We need the fixed internal gear of a planetary stage with a ratio of 7.75, whose sun has 12 teeth. Heights are from the gear's rear end.

- Planets: three, 34 teeth, module 0.5, 20 degrees, not shifted, 18 mm tips, centres 11.7 mm from the axis, running from 0.25 to 7.25 mm.
- Load: 242 N at each planet's mesh, and 14.8 N m in all, in both directions.
- Seat: an aluminium tube of 45 mm bore. At 7.6 mm it narrows to 42 mm, but for three arc-shaped pockets 120 degrees apart, from 18 to 22.4 mm radius, each spanning 86 degrees between the centres of its round ends. The pockets end at 9.2 mm.
- Stop: a bearing's outer ring, 42 mm across, at 9 mm.
- Greased, up to about 80 C.
- 5,000 a year, in a product with a tight price.

A ratio of 7.75 with a 12-tooth sun asks for 81 teeth: 1 + 81/12. The planet lies inside the ring, so contact is mild: 475 × √(242/(7 × 17) × 0.58) gives about 520 MPa. 42CrMo4 bought at 30 HRC bears that. The blank is turned from tube and the teeth are broached straight through. No quench follows, so the thin ring stays round and needs no grinding.

The outside is 44.97 mm, a slip fit for bonding, and the rim behind the tooth roots is 1.66 mm. The tips are cut back to 39.6 mm to clear the planets' root fillets.

The toothed body is 7.5 mm long. On its front end three arc-shaped dogs, out to 22.35 mm radius, stand 1.5 mm higher. They drop into the tube's pockets with 0.1 mm of play, rest on the bearing's outer ring, and key the gear in both directions should the bond ever let go.

The part in FreeCAD (millimetres):

```python
"""Ring gear. It slips into the tube and is turned until its dogs drop into the tube's pockets, onto the bearing's outer ring."""

import math
import FreeCAD as App
import Part
from FreeCAD import Vector

EDGE, LEAD_IN = 0.2, 0.3
MODULE, PRESSURE_ANGLE, BACKLASH = 0.5, 20, 0.03
RING_Z = 81
RING_SHIFT = -0.1
PLANET_W = 7
RING_TIP = 39.6
RING_D = 45
RING_ROOT = MODULE * (RING_Z + 2.5 + 2 * RING_SHIFT)
TOOTH_LEAD = 0.4
SHIM_T = 0.2
END_PLAY = 0.1
GEAR_ROOM = PLANET_W + 2 * SHIM_T + END_PLAY
DOG_N = 3
DOG_PCD = 40.4
DOG_W = 4.3
DOG_SPAN = 86
TUBE_PLAY = 0.03
COLLAR_T = 1.5
RING_H = GEAR_ROOM + COLLAR_T


def polar(radius, degrees):
    return Vector(radius * math.cos(math.radians(degrees)), radius * math.sin(math.radians(degrees)), 0)


def spaced(count, first=0):
    return [first + k * 360 / count for k in range(count)]


def chamfered(profile):
    """The corners (diameter, z) of a closed profile; a third number is that corner's chamfer."""
    corners = []
    for k, (d, z, *chamfer) in enumerate(profile):
        if not chamfer:
            corners.append((d, z))
            continue
        for other in (profile[k - 1], profile[(k + 1) % len(profile)]):
            share = chamfer[0] / math.hypot((other[0] - d) / 2, other[1] - z)
            corners.append((d + (other[0] - d) * share, z + (other[1] - z) * share))
    return corners


def half_section(profile):
    points = [Vector(d / 2, 0, z) for d, z in chamfered(profile)]
    return Part.Face(Part.makePolygon(points + points[:1]))


def flank(teeth, shift, thinning, inner, outer):
    """An involute flank as (radius, degrees from the tooth's middle), from the base circle or the inner radius out."""
    alpha = math.radians(PRESSURE_ANGLE)
    base = MODULE * teeth / 2 * math.cos(alpha)
    half = (math.pi / 2 + 2 * shift * math.tan(alpha) - thinning / MODULE) / teeth + math.tan(alpha) - alpha
    first, last = (math.sqrt(max(r / base, 1) ** 2 - 1) for r in (inner, outer))
    rolls = [first + (last - first) * k / 4 for k in range(5)]
    return [(base * math.hypot(1, t), math.degrees(half - t + math.atan(t))) for t in rolls]


def spline(points):
    curve = Part.BSplineCurve()
    curve.interpolate(points)
    return curve.toShape()


def toothed(teeth, shift, thinning, inner, outer):
    """The outline of a spur gear, with a tooth on +x."""
    side = flank(teeth, shift, thinning, inner, outer)
    root = side[0][1]
    edges = []
    for middle in spaced(teeth):
        rising = [polar(r, middle - a) for r, a in side]
        falling = [polar(r, middle + a) for r, a in reversed(side)]
        edges += [
            spline(rising),
            Part.LineSegment(rising[-1], falling[0]).toShape(),
            spline(falling),
            Part.LineSegment(falling[-1], polar(inner, middle + 360 / teeth - root)).toShape(),
        ]
    return Part.Face(Part.Wire(edges))


RING_GAPS = (RING_Z, RING_SHIFT, -BACKLASH, RING_TIP / 2, RING_ROOT / 2)


def dogs(width):
    """The outline of the ring gear's three dogs."""
    middle, half = DOG_PCD / 2, DOG_SPAN / 2
    inner, outer = middle - width / 2, middle + width / 2
    first_end = polar(middle, -half) + polar(width / 2, -half - 90)
    last_end = polar(middle, half) + polar(width / 2, half + 90)
    arcs = [
        Part.Arc(polar(outer, -half), polar(outer, 0), polar(outer, half)),
        Part.Arc(polar(outer, half), last_end, polar(inner, half)),
        Part.Arc(polar(inner, half), polar(inner, 0), polar(inner, -half)),
        Part.Arc(polar(inner, -half), first_end, polar(outer, -half)),
    ]
    dog = Part.Face(Part.Wire([arc.toShape() for arc in arcs]))
    return Part.makeCompound([dog.rotated(Vector(0, 0, 0), Vector(0, 0, 1), a) for a in spaced(DOG_N)])


RING_BLANK = [(RING_TIP - EDGE, RING_H), (RING_D - TUBE_PLAY, RING_H, LEAD_IN), (RING_D - TUBE_PLAY, 0, EDGE), (RING_TIP - EDGE, 0, TOOTH_LEAD)]

ring = half_section(RING_BLANK).revolve(Vector(0, 0, 0), Vector(0, 0, 1), 360)
ring = ring.cut(toothed(*RING_GAPS).extrude(Vector(0, 0, RING_H)))
collar = Part.makeCylinder(RING_D, COLLAR_T).cut(dogs(DOG_W).extrude(Vector(0, 0, COLLAR_T)))
ring = ring.cut(collar.translated(Vector(0, 0, GEAR_ROOM)))

result = ring.removeSplitter()
Part.show(result)
```
